Please design the driven side of a desk robot's upper arm. A servo swings it from 28° to 138° above level, with 0.157 N m at stall.

Put x = 0 on the shoulder axis and let x run along the arm:
- The servo's plastic horn lies flat on the inner face. Its 7 mm hub passes through the arm at x = 0, and a 2 mm screw ties its tip at x = 11.5 mm.
- At x = 80 mm is the elbow, an M3 screw that must not turn in this part. Two other links turn on it.
- A 3 mm cross web joins this side to its partner. Its tabs are centred on the arm, 8 mm long at x = 25 and 6 mm long at x = 66.5; an M3 screw pulls it tight at x = 35.

A fixed screw head, 5.6 mm across, lies in the arm's plane 35 mm behind the shoulder axis and 17.5 mm above it. The arm must miss it over the whole swing. 2,000 a year.

The screw head sets the width. At 138° its centre is 39.1 × sin 15.4° = 10.4 mm from the arm's centre line, so its edge is 7.6 mm away. A bar 12 mm wide with round ends clears it by 1.6 mm.

Is that strong enough? The weakest section is at the hub, where a 7.3 mm hole leaves 2.35 mm on each side. With 3 mm sheet its section modulus is 56 mm³, so even if the whole stall torque bent it there, the stress would be 157 / 56 = 2.8 MPa. Laser-cut acrylic carries that easily.

The horn's screw has a 2.3 mm clearance hole; it takes 157 / 11.5 = 14 N at stall. The web's slots lie on the centre line, where bending stress is lowest, and are 0.3 mm larger than the tabs each way. The web's screw passes through 3.3 mm. The elbow hole is 2.6 mm, so that the M3 screw forms its thread there and stays put.

CAD program (OpenSCAD, mm):

```openscad
// Driven arm.

$fn = 96;

T = 3;  // black acrylic with its brown masking left on
FIT = 0.3;  // a slot over its tab; the sheet may be 8 % too thick
RUN_D = 3.3;  // an M3 screw turns freely
FORM_D = 2.6;  // an M3 screw forms its own thread, and the friction locks it
HUB_D = 7;
HORN_SCREW_R = 11.5;
HUB_HOLE = HUB_D + 0.3;
HORN_SCREW_HOLE = 2.3;
LINK = 80;
ARM_W = 12;
DRIVEN_TABS = [[25, 8], [66.5, 6]];
DRIVEN_SCREW = 35;

module bar_outline(length, width) {
    hull()
        for (x = [0, length])
            translate([x, 0])
                circle(d = width);
}

module web_openings(tabs, screw) {
    for (tab = tabs)
        translate([tab[0], 0])
            square([tab[1] + FIT, T + FIT], center = true);
    translate([screw, 0])
        circle(d = RUN_D);
}

module horn_openings() {
    circle(d = HUB_HOLE);
    translate([HORN_SCREW_R, 0])
        circle(d = HORN_SCREW_HOLE);
}

linear_extrude(height = T)
    difference() {
        bar_outline(LINK, ARM_W);
        horn_openings();
        web_openings(DRIVEN_TABS, DRIVEN_SCREW);
        translate([LINK, 0])
            circle(d = FORM_D);
    }
```
